At the end of a drone's arm two motors sit back to back, each on a mount clamped round its own tube. Either mount could turn on its tube, and then the two shafts would no longer be in line. A piece is wanted that ties the mounts together.

- Datum: the midpoint between the tubes, x along the arm, z upward.
- Each mount has a flat ear. The two side faces lie in one plane, 72 mm long in x. They almost meet at z = 0, and are flat out to z = ±22.
- M5 clamp screws pass through the ears at x = ±22, z = ±13.5, and can be longer.
- Load: 200 N sideways on a motor, 96 mm from its tube, so 19 N m turning one mount.
- Outdoors, with steady vibration. It comes off when a motor mount is changed.
- 320 a year.

The ears already offer a common flat face and four screws, so a flat plate under those screws' heads is enough, with no fastener of its own. Tightened together, they clamp the mounts and bring both ears into one plane.

I laser-cut it from 4 mm 6061-T6. The turning load bends it across its thickness. If the clamps' grip is ignored, the whole 19 N m passes through the row of holes, where 61 mm of width is left: 19,000/(61 × 4²/6) = 117 MPa. That is under half of the alloy's yield. At 3 mm it would be 208 MPa, too close for a part that is shaken all day.

It is 72 mm long, like the ears, and 40 mm high, so there is 6.5 mm from each hole's centre to the edge. The holes are 5.5 mm and the corners have a 4 mm radius. It is tumbled and anodised.

CAD program (CadQuery, mm):

```python
"""Tie plate. Ties the two mounts of an arm, and so keeps their shafts in line.

Drawn lying flat: x runs along the arm, y is the brief's z, and z = 0 is the face that lies on the ears.
"""

import cadquery as cq

TUBE_Z = 47.5  # each tube, from the middle of its arm
CLEAR = {3: 3.4, 4: 4.5, 5: 5.5, 6: 6.6, 8: 9, 10: 11, 12: 13.5}  # clearance holes
MOUNT_L = 72
MOUNT_SCREW_X, MOUNT_SCREW_Z = 22, 34
TIE_H = 40
TIE_T = 4


def four(x, y):
    return [(x, y), (-x, y), (-x, -y), (x, -y)]


TIE_HOLES = four(MOUNT_SCREW_X, TUBE_Z - MOUNT_SCREW_Z)

result = (
    cq.Workplane("XY")
    .rect(MOUNT_L, TIE_H)
    .extrude(TIE_T)
    .edges("|Z")
    .fillet(4)
    .workplane(origin=(0, 0, 0))
    .pushPoints(TIE_HOLES)
    .circle(CLEAR[5] / 2)
    .cutThruAll()
)
```
